- The rotating plate on which a welding fixture is mounted; it also carries 500 A of welding return.
- Datum: turning axis and the front face.
- Fixtures: 116 mm spigot, 10 mm long; M12 screws, eight each on circles of 170, 310, 450 and 562 mm.
- Behind: an insulating ring, 473.75 mm outside and 389 mm inside, should sit 2 mm deep in the back and pilot it with 0.25 mm of play, within which the plate is dialled in before its screws are tightened.
- Sixteen M10 screws and two 10 mm dowels on a 440 mm circle hold it to the bearing. Nothing may stand proud in front.
- A current tube with a 76 mm spigot, 7 mm long, fits the centre from behind, with four M5 screws on 94 mm.
- An 8 mm pin from behind, at radius 268 mm and 11.25° from a row of fixture threads, must find one angular position.
- Load: 1,000 kg centred 300 mm ahead; 4,400 Nm peak torque.
- 100 a year, under spatter.

Fixtures come and go for years, so the threads and the centring bore must last. I choose C45 over mild steel for that. The blank is laser-cut from 20 mm plate and ground on both faces to 19.5 mm. Rim, recess and setting rings are milled in one set-up, and the back is centred on that bore.

A diameter of 600 mm leaves 13 mm of metal outside the outermost threads. The recess is 116 H7 and 12 mm deep, so a 10 mm spigot never bottoms. Below it 7.5 mm remain, which take the tube's 7 mm spigot and the M5 threads.

The holding screws sink into counterbores 11 mm deep. The back has a groove from 384 to 474 mm, 2 mm deep, for the insulating ring. A radial slot 16 × 8 mm takes the pin: it fixes the angle and tolerates error in radius. Three shallow rings in front help to set fixtures by eye. Threads, recess and the tube's seat stay unpainted to pass current.

The part in CadQuery (millimetres):

```python
"""Faceplate. z = 0 is its back; the front face, the datum, lies at z = 19.5."""

import math
import cadquery as cq

CLEARANCE = {4: 4.5, 5: 5.5, 6: 6.6, 8: 9.0, 10: 11.0, 12: 13.5, 16: 17.5}  # ISO 273 medium
LEAD_IN = 0.5


def polar(radius, angle):
    return (radius * math.cos(math.radians(angle)), radius * math.sin(math.radians(angle)))


def circle(diameter, count, start=0):
    return [polar(diameter / 2, start + 360 * k / count) for k in range(count)]


GROUND_T = 19.5  # 20 mm plate, ground on both faces
FACE_D = 600
FACE_RECESS = 116
FACE_RECESS_DEPTH = 12
FACE_BORE = 76
FACE_THREADS = [point for diameter in (170, 310, 450, 562) for point in circle(diameter, 8)]  # the insulator closes those on 450, which take 17 of thread
FACE_RINGS, FACE_RING_WIDTH, FACE_RING_DEPTH = (250, 382, 506), 1.5, 0.5
FACE_SCREW_CIRCLE = 440
FACE_SINK = (18, 11)
FACE_DOWEL_D = 10
FACE_SCREWS, FACE_DOWELS = circle(FACE_SCREW_CIRCLE, 16, 11.25), circle(FACE_SCREW_CIRCLE, 2, 67.5)
FACE_GROOVE = (384, 474)
FACE_GROOVE_DEPTH = 2
ZERO_RADIUS, ZERO_ANGLE, ZERO_PIN, ZERO_SLOT = 268, -11.25, 8, (16, 6)  # to master the axis, a pin from behind enters a slot in the faceplate's back
TUBE_SCREWS = circle(94, 4)

back = cq.Workplane("XY")
front = cq.Workplane("XY", origin=(0, 0, GROUND_T))

plate = (
    cq.Workplane("XY")
    .circle(FACE_D / 2)
    .extrude(GROUND_T)
    .copyWorkplane(front)
    .hole(FACE_RECESS, FACE_RECESS_DEPTH)  # H7, centres the fixture
    .faces(">Z")
    .edges()
    .chamfer(LEAD_IN)
    .copyWorkplane(front)
    .hole(FACE_BORE)
)

# setting rings
for diameter in FACE_RINGS:
    plate = (
        plate.copyWorkplane(front)
        .circle((diameter + FACE_RING_WIDTH) / 2)
        .circle((diameter - FACE_RING_WIDTH) / 2)
        .cutBlind(-FACE_RING_DEPTH)
    )

plate = (
    plate.copyWorkplane(back)
    .circle(FACE_GROOVE[1] / 2)
    .circle(FACE_GROOVE[0] / 2)
    .cutBlind(FACE_GROOVE_DEPTH)
    .copyWorkplane(back)
    .pushPoints([polar(ZERO_RADIUS, ZERO_ANGLE)])
    .slot2D(ZERO_SLOT[0], ZERO_PIN, ZERO_ANGLE)
    .cutBlind(ZERO_SLOT[1])
)

plate = (
    plate.copyWorkplane(front)
    .pushPoints(FACE_THREADS)
    .hole(12)
    .copyWorkplane(front)
    .pushPoints(FACE_SCREWS)
    .cboreHole(CLEARANCE[10], *FACE_SINK)
    .copyWorkplane(front)
    .pushPoints(FACE_DOWELS)
    .hole(FACE_DOWEL_D)
    .copyWorkplane(front)
    .pushPoints(TUBE_SCREWS)
    .hole(5)
)

result = plate
```
